- First gear of a toy's drive: it takes the motion of a lying motor, turns it upright and passes it on, with 3.6:1 into it and 3.6:1 out of it.
- Datum: the face on which it runs, on its vertical axis.
- Motor pinion: acetal, 10 teeth, module 0.5, profile shift +0.35; axis horizontal, 4.9 mm up, pointing at the wheel's axis; it covers radii from 7.0 to 11.5 mm.
- Next wheel: acetal, 36 teeth, module 0.5, shift −0.15, upright axis 11.55 mm away, teeth from 3.7 to 6.2 mm up. Its fixed steel pin, Ø2 mm, stands bare beside this gear's disc, with its near side at radius 10.55 mm.
- Bearing: a fixed steel pin, Ø2 mm; an upper stop 7.1 mm up.
- Chamber wall at radius 11.1 mm.
- 1,390 rpm; 1.8 mN m running, about 5 mN m stalled. Greased once, for life.
- 60,000 a year.

Both neighbours are acetal, so I make this gear of nylon, PA6, which runs better against acetal than acetal would. Two sets of teeth on one moulding save a joint, and they can lie in the same half of the mould, which keeps them true to each other.

The motor's pinion meets 36 face teeth. At each radius their flanks follow the rack that rolls on the pinion there, and this limits their length. At radius 8.46 mm the pressure angle would fall to zero. At 10.2 mm it has reached 34° and the tooth's tip is only about 0.35 mm wide. The teeth therefore run from 8.8 to 10.2 mm, on a disc 1.3 mm thick, whose rim at 10.25 mm clears the next wheel's pin by 0.3 mm. From 9.5 mm outward I draw the teeth's feet in, to keep 0.3 mm between them. At 10.2 mm the flanks then lean 29.5°, not the rack's 34°, and the inner ends carry most of the load.

Above the disc stands a 10-tooth pinion, up to 6.9 mm, which leaves 0.2 mm below the upper stop. The gear can't rise that far: the motor pinion's tips are only 0.175 mm above the disc, and the flanks take up their play after about 0.13 mm. This does no harm, as the motor pinion's push holds the gear down while it runs. The upright pinion covers the next wheel's whole face. The bore is 2.1 mm, and a low boss, 0.3 mm high, keeps the disc off the running face.

CAD program (FreeCAD, mm):

```python
"""Crown wheel, on the z axis. The face on which it runs is at z = 8.6, so heights here are 8.6 more than in the brief."""

import FreeCAD as App
import Part
from FreeCAD import Vector
from math import acos, cos, pi, radians, sin, tan

DRAFT = 0.6
SLOPE = tan(radians(DRAFT))
LEAD_IN = 0.3
MODULE, PINION, WHEEL, PRESSURE = 0.5, 10, 36, radians(20)
PINION_SHIFT = 0.35
DEDENDUM = 1.35
THINNING = 0.06
STAGE = WHEEL / PINION
PIN_BORE = 2.1
HUB_D = 4.4
CROWN_Z, CROWN_DISC_Z, CROWN_ROOT_Z, CROWN_TIP_Z, CROWN_TOP_Z, CROWN_RADII = 8.6, 8.9, 10.2, 11.2, 15.5, (8.8, 9.5, 10.2)
MOTOR_Z = 13.5


def pillar(d, root, tip):
    """Round boss with draft, d across at the tip."""
    length = abs(tip - root)
    return Part.makeCone(d / 2 + length * SLOPE, d / 2, length, Vector(0, 0, root), Vector(0, 0, tip - root))


def bore(d, mouth, end, lead_in):
    """Hole formed by a straight core pin, with a chamfer at the mouth."""
    base, direction = Vector(0, 0, mouth), Vector(0, 0, end - mouth)
    pin = Part.makeCylinder(d / 2, abs(end - mouth), base, direction)
    return pin.fuse(Part.makeCone(d / 2 + lead_in, d / 2, lead_in, base, direction))


def involute(angle):
    return tan(angle) - angle


def half_tooth(teeth, shift, r):
    """Half the angle that a tooth takes up at the radius r."""
    base = MODULE * teeth / 2 * cos(PRESSURE)
    at_pitch = (MODULE * (pi / 2 + 2 * shift * tan(PRESSURE)) - THINNING) / (MODULE * teeth)
    return at_pitch + involute(PRESSURE) - involute(acos(min(base / r, 1)))


def gear_outline(teeth, shift, addendum, z):
    pitch = MODULE * teeth / 2
    root, tip = pitch + MODULE * (shift - DEDENDUM), pitch + MODULE * (shift + addendum)
    base = max(pitch * cos(PRESSURE), root)
    radii = [base + (tip - base) * f for f in (0, 0.15, 0.5, 1)]

    def point(r, side, k):
        angle = 2 * pi * k / teeth + side * half_tooth(teeth, shift, r)
        return Vector(r * cos(angle), r * sin(angle), z)

    edges = []
    for k in range(teeth):
        for side in (-1, 1):
            flank = Part.BSplineCurve()
            flank.interpolate([point(r, side, k) for r in radii])
            edges += [Part.makeLine(point(root, side, k), point(base, side, k)), flank.toShape()]
        edges += [Part.makeLine(point(tip, -1, k), point(tip, 1, k)), Part.makeLine(point(root, 1, k), point(root, -1, k + 1))]
    return Part.Face(Part.Wire(Part.sortEdges(edges)[0]))


def polygon_face(points):
    return Part.Face(Part.makePolygon(points + points[:1]))


def crown_tooth():
    """A face tooth: at each radius it follows the rack that rolls on the motor's pinion there, with its foot drawn in where less than 0.3 would stay free between teeth."""
    sections = []
    for radius in CROWN_RADII:
        rolling = radius / STAGE
        flank = tan(acos(MODULE * PINION / 2 * cos(PRESSURE) / rolling))
        at_rolling = rolling * (pi / PINION - half_tooth(PINION, PINION_SHIFT, rolling)) - THINNING
        foot, top = (at_rolling + (MOTOR_Z - z - rolling) * flank for z in (CROWN_ROOT_Z, CROWN_TIP_Z))
        foot = min(foot, pi * radius / WHEEL - 0.15)
        sections.append([
            Vector(radius, -foot, CROWN_ROOT_Z),
            Vector(radius, foot, CROWN_ROOT_Z),
            Vector(radius, top, CROWN_TIP_Z),
            Vector(radius, -top, CROWN_TIP_Z),
        ])

    # Inner and outer ends, underside and top
    faces = [polygon_face(sections[0]), polygon_face(sections[-1])]
    for left, right in ((0, 1), (3, 2)):
        faces.append(polygon_face([s[left] for s in sections] + [s[right] for s in reversed(sections)]))
    # Flanks
    for a, b in zip(sections, sections[1:]):
        for low, high in ((0, 3), (1, 2)):
            faces.append(Part.makeRuledSurface(Part.makeLine(a[low], b[low]), Part.makeLine(a[high], b[high])))
    shell = Part.Shell(faces)
    shell.sewShape()
    return Part.makeSolid(shell)


def make_crown_wheel():
    disc = Part.makeCylinder(CROWN_RADII[-1] + 0.05, CROWN_ROOT_Z - CROWN_DISC_Z, Vector(0, 0, CROWN_DISC_Z))
    tooth = crown_tooth()
    teeth = [tooth.rotated(Vector(0, 0, 0), Vector(0, 0, 1), 360 * k / WHEEL) for k in range(WHEEL)]
    pinion = gear_outline(PINION, PINION_SHIFT, 0.9, CROWN_ROOT_Z).extrude(Vector(0, 0, CROWN_TOP_Z - CROWN_ROOT_Z))
    hub = pillar(HUB_D + 0.6, CROWN_DISC_Z, CROWN_Z)
    crown = disc.multiFuse(teeth + [pinion, hub]).removeSplitter()
    return crown.cut(bore(PIN_BORE, CROWN_Z, CROWN_TOP_Z, LEAD_IN)).removeSplitter()


result = make_crown_wheel()
Part.show(result)
```
